- The visible outer half of a toy robot's right forearm, with the elbow's pivot and end stops. No fastener may show on it.
- Measure from the elbow axis and the seam in the forearm's mid-plane.
- Inner half: screws of 2.2 × 6.5 mm enter from its side on the elbow axis, at 5.5 behind and 10.4 below it, and at 8.6 behind and 24.2 below. Its sockets are 4.6 wide and 1 deep; they start at the seam, but at the elbow 2.4 beyond it.
- Elbow knuckle: 10.4 across, 4.8 wide, bore 4.6. A rubber friction ring in its inner face presses it outwards. On its outer face stands a curved stop, centred towards the shoulder, 140° long plus 0.8 mm at each end, radius 2.3 to 3.9, reaching 7.0 from the seam.
- Elbow travel: 8 to 98° forward, bearing 0.45 N·m at either end.
- Wrist: 5.4 mm peg, 10 behind the axis, leaving 33.6 below. Its 8.6 mm head sits 3.75 above the cuff's end, over a rubber ring squeezed to 1.15.
- Pull along the arm: 67 N. 60,000 a year.

A clean outside means that every thread must be blind and open towards the seam. Two posts and the elbow's pivot carry the pilots. Each reaches 1 mm into the inner half's socket, which also aligns the halves.

The pivot is 4.35 mm across and grows slightly towards its root for draft. It is held at both ends once the forearm is closed, and has a steel screw in it. Even without the screw, and held by the recess's floor alone, it spans 15 mm and bears 67 × 11.6 × 3.4 / 15 = 176 N·mm from the pull, or about 22 MPa, which ABS stands.

Round the pivot lies the stop's recess, with a radius of 4.1 mm. It spans 230°, the stop's 140° plus 90° of travel, with the same 0.8 mm at each end. It is 12.1 mm deep from the seam, so the stop's end never rubs on the floor.

The shell is white ABS with 1.5 mm walls, which matches the hollow limb's light load. The cuff's floor is thicker, 2.6 mm, because the hand's peg turns and pulls in it.

To clear the stop alone, a recess 7.6 mm deep is enough. But that leaves 6.0 mm of solid ABS behind it and 11.1 mm between its ends, and the elbow's visible face sinks as it cools. So the recess runs on until 1.5 mm of the face is left, and the block between its ends is hollowed from the same side. Up to 10.6 mm from the seam the hollow is wider towards the forearm, where the ring round it would otherwise stay 3 mm thick. This leaves walls of 1.2 to 2 mm. Only the foot of the lower stop keeps about 3 mm; it lies at the step round the elbow's face, where a slight sink hardly shows. The two walls that stop the elbow run on into the pivot over their full depth.

The stops load the pivot harder than the pull does: 0.45 N·m at a radius of 3.1 mm is 145 N, on the wall and on the pivot alike. The wall shears at its two edges, 2 × 1.5 × 4.5 = 13.5 mm², with 11 MPa. The pivot, held by the walls from 2.5 mm outside the seam, spans 5.4 mm and bears 145 × 2.0 × 3.4 / 5.4 = 183 N·mm, or about 23 MPa. ABS stands both.

The model, in FreeCAD:

```python
"""Right forearm outer."""

import math
import FreeCAD as App
import Part
from FreeCAD import Vector

LIMB_WALL = 1.5
DRAFT, FINE_DRAFT = 0.7, 0.55  # on walls; on pivots and in bores
GAP = 0.1  # between pieces that lie still
PLAY = 0.3  # between shells that move
RUN = 0.2  # on the diameter of a moulded pivot
PAST = 1.5  # a shell's room is drawn this far past its seam
PILOT_D = 1.75
POST_D = 4.4
NEST = 1  # a post enters the boss opposite, and locates the halves
PIVOT_D = 4.4
FOREARM = 33.6  # elbow to cuff
WRIST_Y = 10  # the wrist's axis passes behind the elbow's
ELBOW_RANGE = (8, 98)
FOREARM_ROWS = [(-32, -2.2, 22.2, -11.9, 11.9, 2.2), (-26, -4.4, 23, -13.6, 13.6, 3), (-18, -5.6, 21.6, -14.2, 14.2, 3.4), (-10, -4.8, 17.4, -13.4, 13.4, 3.8),
                (-4, -3.4, 11.6, -12.4, 12.4, 4), (0, -1, 5, -11.4, 11.4, 4)]
ELBOW_D, ELBOW_W, KNUCKLE_W = 10.6, 27.2, 4.8
ELBOW_LUG_W, ELBOW_LUG_R, ELBOW_LUG_ARC = 1.6, 3.9, 140
FOREARM_POSTS = [(5.5, -10.4), (8.6, -24.2)]
FOREARM_PANEL = [(9, -31), (11.8, -19, 30), (9.8, -5.4)]
CUFF_D, CUFF_END_D, WRIST_D = 26.2, 21.6, 5.4


def slope(degrees):
    return math.tan(math.radians(degrees))


def polar(radius, degrees):
    return radius * math.cos(math.radians(degrees)), radius * math.sin(math.radians(degrees))


def both_sides(half):
    """The points of a half outline, and their mirror image."""
    return [*half, *[(-p[0], *p[1:]) for p in reversed(half) if p[0]]]


def outline(points, y=0):
    """The face of a polygon of (x, z) points. A point's third number rounds its corner."""
    corners = [Vector(p[0], y, p[1]) for p in points]
    arcs = []
    for before, here, after, p in zip(corners[-1:] + corners[:-1], corners, corners[1:] + corners[:1], points):
        if len(p) > 2:
            u, v = (here - before).normalize(), (after - here).normalize()
            turn = u.getAngle(v)
            run, rise = p[2] * math.tan(turn / 2), p[2] * (1 / math.cos(turn / 2) - 1)
            arcs.append([here - u * run, here + (v - u).normalize() * rise, here + v * run])
        else:
            arcs.append([here])
    edges = []
    for arc, following in zip(arcs, arcs[1:] + arcs[:1]):
        if len(arc) > 1:
            edges.append(Part.Arc(*arc).toShape())
        edges.append(Part.LineSegment(arc[-1], following[0]).toShape())
    return Part.Face(Part.Wire(edges))


def along(axis, at, level):
    """The place on an axis, given by the other two coordinates, with its z pointing along the axis."""
    if axis == "x":
        return App.Placement(Vector(level, *at), App.Rotation(Vector(1, 0, 1), 180))
    return App.Placement(Vector(*at, level), App.Rotation(Vector(0, 0, 1), 180))


def turned(points, place):
    """A turned shape, from (radius, height) points."""
    solid = outline(points).revolve(Vector(0, 0, 0), Vector(0, 0, 1), 360)
    solid.Placement = place
    return solid


def rod(d, axis, at, start, end, draft=0.0, lead=0.0):
    """A round pin or hole along an axis, d across at its start. A lead chamfers the start of a pin, or, if negative, flares a hole."""
    length = end - start
    mouth = [(d / 2 - lead, 0), (d / 2, abs(lead))] if lead else [(d / 2, 0)]
    return turned([(0, 0), *mouth, (d / 2 - length * slope(draft), length), (0, length)], along(axis, at, start))


def lug_room(width, reach, first, last, start, end, draft):
    """The room that a radial lug sweeps between two angles; its ends are the lug's stops. With a negative width it stays clear of both angles."""
    def rim(level, less):
        half, r = width / 2 - less, reach - less
        side = math.degrees(math.asin(half / r))
        arc = [Vector(level, *polar(r, a)) for a in (first - side, (first + last) / 2, last + side)]
        heel = Vector(level, *polar(-half / math.sin(math.radians(last - first) / 2), (first + last) / 2))
        return Part.Wire([Part.Arc(*arc).toShape(), Part.LineSegment(arc[-1], heel).toShape(), Part.LineSegment(heel, arc[0]).toShape()])

    return Part.makeLoft([rim(start, 0), rim(end, (end - start) * slope(draft))], True, True)


def post(axis, at, tip, base):
    return rod(POST_D, axis, at, tip, base, -DRAFT, 0.3)


def pilot(axis, at, mouth, floor, d=PILOT_D):
    return rod(d, axis, at, mouth, floor, FINE_DRAFT, -0.25)


def spline(points, first, last):
    """The cubic spline through points at even parameters, with the given derivatives at its ends."""
    n = len(points) - 1
    factors, ways = [0], [first]
    for i in range(1, n):
        factors.append(1 / (4 - factors[-1]))
        ways.append(((points[i + 1] - points[i - 1]) * 3 - ways[-1]) * factors[-1])
    ways.append(last)
    for i in range(n - 1, 0, -1):
        ways[i] = ways[i] - ways[i + 1] * factors[i]
    poles = [points[0], points[0] + first * (1 / 3)]
    for i in range(1, n):
        poles.append(points[i] * 2 - points[i + 1] + (ways[i] * 2 + ways[i + 1]) * (1 / 3))
    poles += [points[n] - last * (1 / 3), points[n]]
    curve = Part.BSplineCurve()
    curve.buildFromPolesMultsKnots(poles, [4] + [1] * (n - 1) + [4], [float(k) for k in range(n + 1)], False, 3)
    return curve.toShape()


def half_section(height, u0, u1, seam, crown, power, lean):
    """Half an outline from u0 to u1 along the seam, bulging to crown. Power 2 is an ellipse, 6 nearly square."""
    middle, half, high = (u0 + u1) / 2, (u1 - u0) / 2, crown - seam
    lean = min(lean * high, 0.6 * half)
    fine = []
    for k in range(201):
        t = k * math.pi / 200
        r = abs(math.sin(t)) ** (2 / power) if 0 < k < 200 else 0
        fine.append(Vector(seam + high * r, middle + (half - lean * r) * math.copysign(abs(math.cos(t)) ** (2 / power), math.cos(t)), height))
    run = [0]
    for a, b in zip(fine, fine[1:]):
        run.append(run[-1] + (b - a).Length)
    count = 24
    points, i = [fine[0]], 0
    for k in range(1, count):
        s = run[-1] * k / count
        while run[i + 1] <= s:
            i += 1
        points.append(fine[i] + (fine[i + 1] - fine[i]) * ((s - run[i]) / (run[i + 1] - run[i])))
    points.append(fine[-1])
    first, last = [Vector(way * high, -lean, 0).normalize() * (run[-1] / count) for way in (1, -1)]
    return Part.Wire([spline(points, first, last), Part.LineSegment(fine[-1], fine[0]).toShape()])


def even(rows, count=16):
    """Rows at even steps, on curves that pass through the given ones and never overshoot them."""
    steps = [math.hypot(b[0] - a[0], max(abs(v - u) for u, v in zip(a[1:4], b[1:4]))) for a, b in zip(rows, rows[1:])]
    rates = [[(v - u) / h for u, v in zip(a, b)] for a, b, h in zip(rows, rows[1:], steps)]
    slopes = [rates[0], *([2 * p * q / (p + q) if p * q > 0 else 0 for p, q in zip(a, b)] for a, b in zip(rates, rates[1:])), rates[-1]]
    out = []
    for i in range(count):
        s, k = i * sum(steps) / (count - 1), 0
        while k < len(steps) - 1 and s > steps[k]:
            s, k = s - steps[k], k + 1
        t, h = s / steps[k], steps[k]
        out.append([(1 + 2 * t) * (1 - t) ** 2 * a + t * (1 - t) ** 2 * h * p + t * t * (3 - 2 * t) * b + t * t * (t - 1) * h * q
                    for a, b, p, q in zip(rows[k], rows[k + 1], slopes[k], slopes[k + 1])])
    return out


def skin(rows, inset=0.0):
    """The half of a lofted body on one side of its seam. With an inset it is the room inside, and reaches past the seam."""
    rows = even([(r[0], r[1], r[2], r[4], r[5]) for r in rows])
    sections = []
    for k, (height, u0, u1, crown, power) in enumerate(rows):
        a, b = rows[max(k - 1, 0)], rows[min(k + 1, len(rows) - 1)]
        grows = [sign * (b[i] - a[i]) / (b[0] - a[0]) for i, sign in ((1, -1), (2, 1), (3, 1))]
        mean = sum(grows) / 3
        lift = inset * mean / math.hypot(1, mean)
        less = [inset * min(math.hypot(1, g) - g * mean / math.hypot(1, mean), 1.5) for g in grows]
        lean = slope(2) * min(math.hypot(1, grows[1]), 3)
        seam = -PAST if inset > 0 else 0
        sections.append(half_section(height + lift, u0 + less[0], u1 - less[1], seam, max(crown - less[2], 0.3), power, lean))
    return Part.makeLoft(sections, True, False, False, 8)


def trim(bottom, top, inset=0.0, reach=20):
    """A drafted prism from the seam outward, which gives a skin its flat faces."""
    start = -PAST * 2 if inset > 0 else 0
    rims = []
    for x in (start, reach):
        less = inset + (x - start) * slope(DRAFT)
        y, z0, z1 = 35 - less, bottom + less, top - less
        rims.append(Part.makePolygon([Vector(x, -y, z0), Vector(x, y, z0), Vector(x, y, z1), Vector(x, -y, z1), Vector(x, -y, z0)]))
    return Part.makeLoft(rims, True, True)


CUFF_FLOOR = 2.6
CHEEK_X = {1: KNUCKLE_W / 2 + GAP, -1: -KNUCKLE_W / 2}  # the friction ring presses the knuckle toward the outer cheek


def forearm_form(inset=0.0):
    end = -FOREARM + (CUFF_FLOOR - LIMB_WALL if inset else 0)
    form = skin(FOREARM_ROWS, inset)
    if not inset:
        panel = outline(both_sides(FOREARM_PANEL), 4).extrude(Vector(0, -24, 0))
        form = form.fuse(skin(FOREARM_ROWS, -0.5).common(panel))
        cuff = turned([(0, -FOREARM - 0.3), (CUFF_END_D / 2 - 0.3, -FOREARM - 0.3), (CUFF_D / 2, 2.2 - FOREARM, 0.6), (CUFF_D / 2, 3.2 - FOREARM, 0.5),
                       (CUFF_D / 2 - 2, 4.4 - FOREARM), (0, 4.4 - FOREARM)], along("z", (0, WRIST_Y), 0))
        form = form.fuse(cuff)
    form = form.common(trim(end, -0.6, inset))
    if inset:
        form = form.cut(rod(ELBOW_D + 2 * PLAY + 2 * inset, "x", (0, 0), -5, 20, -DRAFT))
    else:
        r = ELBOW_D / 2
        form = form.fuse(turned([(0, 0), (r, 0), (r - 0.15, ELBOW_W / 2, 1.4), (2.6, ELBOW_W / 2), (2.4, ELBOW_W / 2 - 0.4), (0, ELBOW_W / 2 - 0.4)],
                                App.Placement(Vector(0, 0, 0), App.Rotation(Vector(0, 1, 0), 90))))
    return form.removeSplitter()


def forearm_openings():
    """Room for the elbow's knuckle, and the wrist's bearing."""
    return [rod(ELBOW_D + 2 * PLAY, "x", (0, 0), -1, CHEEK_X[1]), Part.makeBox(CHEEK_X[1] + 1, 18, 13.9, Vector(-1, -9, -4.9)),
            rod(WRIST_D + RUN, "z", (0, WRIST_Y), -FOREARM - 20, -FOREARM + CUFF_FLOOR + 1)]


def make_left_forearm_outer():
    tip, floor = CHEEK_X[-1] - NEST, ELBOW_W / 2 - LIMB_WALL  # no thick ABS behind the visible face
    apart = ELBOW_LUG_W + 2 * LIMB_WALL  # it leaves a wall behind each stop
    first, last = 90 + ELBOW_RANGE[0] - ELBOW_LUG_ARC / 2, 90 + ELBOW_RANGE[1] + ELBOW_LUG_ARC / 2
    arm = forearm_form().cut(forearm_form(LIMB_WALL))
    # posts, trimmed where they run into the shell's wall
    room = forearm_form(LIMB_WALL / 2)
    for at in FOREARM_POSTS:
        arm = arm.fuse(post("x", at, -NEST, 20).common(room))
    arm = arm.removeSplitter()
    for opening in forearm_openings():
        arm = arm.cut(opening)
    arm = arm.cut(lug_room(ELBOW_LUG_W, ELBOW_LUG_R + 0.2, first, last, CHEEK_X[1], floor, DRAFT))  # its ends stop the elbow
    # the hollow between the stops, wider towards the forearm
    arm = arm.cut(lug_room(-apart, ELBOW_LUG_R + 0.2, last, first + 360, CHEEK_X[1], floor, DRAFT))
    arm = arm.cut(lug_room(-apart, (ELBOW_D + PLAY) / 2, last + 5, 360, CHEEK_X[1], floor - LIMB_WALL, DRAFT))
    arm = arm.removeSplitter()
    arm = arm.fuse(rod(PIVOT_D - GAP / 2, "x", (0, 0), tip, floor, -FINE_DRAFT, 0.3)).removeSplitter()  # the elbow's pivot
    arm = arm.cut(pilot("x", (0, 0), tip, ELBOW_W / 2 - 2.2))
    for at in FOREARM_POSTS:
        arm = arm.cut(pilot("x", at, -NEST, 10.5))
    return arm.removeSplitter()


piece = make_left_forearm_outer()

result = piece.mirror(Vector(0, 0, 0), Vector(1, 0, 0))
Part.show(result)
```
